This part joins a mower's cutting disc to its motor shaft, and carries the bearing of a free-turning guard plate underneath.

Heights are from the disc's upper face, up positive.

- Motor shaft: 8 mm, its end at +2 mm, with a 3 mm cross hole at +8.5 mm.
- Disc: 3 mm thick, with a 13.2 mm centre hole and three holes for M4 screws on a 36 mm circle. The screws come from below.
- Guard bearing: 10 x 26 x 8 mm, from -16.5 to -8.5 mm. An M4 screw and washer hold its inner ring from below.
- Room above: screw heads at +9.1 mm outside radius 15, and the motor's nose at +15 mm.
- Torque 0.5 N m at peak, 2,300 rpm. The guard may take 100 N upward, 83 mm from the axis.
- Wet grass. Disc and bearing must run true to the shaft.
- 20,000 a year.

The hard case is the guard plate striking a root: 100 N x 83 mm = 8.3 N m on the 10 mm spigot that carries the bearing. With its M4 hole the spigot sees about 87 MPa, which 6061-T6 bears well. The alloy is also light and does not rust.

Shaft bore, disc seat and bearing spigot must share one axis, so the hub is turned from bar in two set-ups, then drilled and tapped in a jig.

The bore is 12 mm deep and stops 0.5 mm past the shaft's end. A 3 mm hole through the 16 mm boss takes a pin through hub and shaft, which both drives the disc and keeps it from dropping off. The flange is 45 mm across and 5 mm thick, enough for three M4 threads. Below it a 13 mm neck centres the disc. The spigot ends 0.2 mm inside the bearing's face, so the washer clamps the inner ring and not the hub.

The part in FreeCAD (millimetres):

```python
"""Disc hub. Z runs up from 54 mm below the disc's upper face, which lies at DISC_SEAT."""

import math
import FreeCAD as App
import Part
from FreeCAD import Vector

CUT_Z = 40


def lean(degrees):
    return math.tan(math.radians(degrees))


def revolved(*profile):
    """A solid of revolution about Z from (radius, height) corners."""
    points = [Vector(r, 0, z) for r, z in profile]
    face = Part.Face(Part.makePolygon(points + points[:1]))
    return face.revolve(Vector(0, 0, 0), Vector(0, 0, 1), 360)


def circle_of(radius, count):
    return [(radius * math.cos(a), radius * math.sin(a)) for k in range(count) for a in [math.radians(360 * k / count)]]


DISC_SEAT = CUT_Z + 14
DISC_SCREWS = circle_of(18, 3)
SKID_Z = CUT_Z - 4
SKID_T = 1.5
CUT_SHAFT_D = 8
SKID_BEARING_Z = SKID_Z + SKID_T
HUB_LOW, HUB_TOP = SKID_BEARING_Z + 0.2, DISC_SEAT + 13.5
HUB_PIN_Z, HUB_PIN_D = DISC_SEAT + 8.5, 3  # a spring pin through hub and shaft drives the disc and keeps it on
HUB_SPIGOT_D, HUB_NECK_D, HUB_FLANGE_D, HUB_FLANGE_T, HUB_BOSS_D, HUB_EDGE = 10, 13, 45, 5, 16, 0.4  # the spigot takes a bearing 6000
HUB_BORE_DEPTH, HUB_TAP_DEPTH, HUB_DRILL_DEPTH = 12, 8.2, 10


def drill_point(d):
    return d / 2 / lean(59)


def blind_hole(mouth, way, d, depth, drill, drill_depth):
    """A reamed or tapped hole along Z, and the rest of the drilled one behind it."""
    steps = [(0, 0), (d / 2, 0), (d / 2, depth), (drill / 2, depth), (drill / 2, drill_depth), (0, drill_depth + drill_point(drill))]
    return revolved(*((r, mouth + way * z) for r, z in steps))


def pin_hole():
    return Part.makeCylinder(HUB_PIN_D / 2, 2 * HUB_BOSS_D, Vector(-HUB_BOSS_D, 0, HUB_PIN_Z), Vector(1, 0, 0))


def hub_underside():
    spigot, neck, flange, seat, e = HUB_SPIGOT_D / 2, HUB_NECK_D / 2, HUB_FLANGE_D / 2, SKID_BEARING_Z + 8, HUB_EDGE
    return [(spigot - e, HUB_LOW), (spigot, HUB_LOW + e), (spigot, seat), (neck - e, seat), (neck, seat + e), (neck, DISC_SEAT), (flange - e, DISC_SEAT), (flange, DISC_SEAT + e)]


def hub_top():
    r, flange, face, e = HUB_BOSS_D / 2, HUB_FLANGE_D / 2, DISC_SEAT + HUB_FLANGE_T, HUB_EDGE
    return [(r - e, HUB_TOP), (r, HUB_TOP - e), (r, face), (flange - e, face), (flange, face - e)]


hub = revolved((0, HUB_LOW), *hub_underside(), *hub_top()[::-1], (0, HUB_TOP))
hub = hub.cut(blind_hole(HUB_TOP, -1, CUT_SHAFT_D, HUB_BORE_DEPTH, CUT_SHAFT_D - 0.2, HUB_BORE_DEPTH + 0.6))
hub = hub.cut(blind_hole(HUB_LOW, 1, 4, HUB_TAP_DEPTH, 3.3, HUB_DRILL_DEPTH))
for x, y in DISC_SCREWS:
    hub = hub.cut(Part.makeCylinder(4 / 2, HUB_FLANGE_T, Vector(x, y, DISC_SEAT)))
hub = hub.cut(pin_hole())

result = hub
Part.show(result)
```
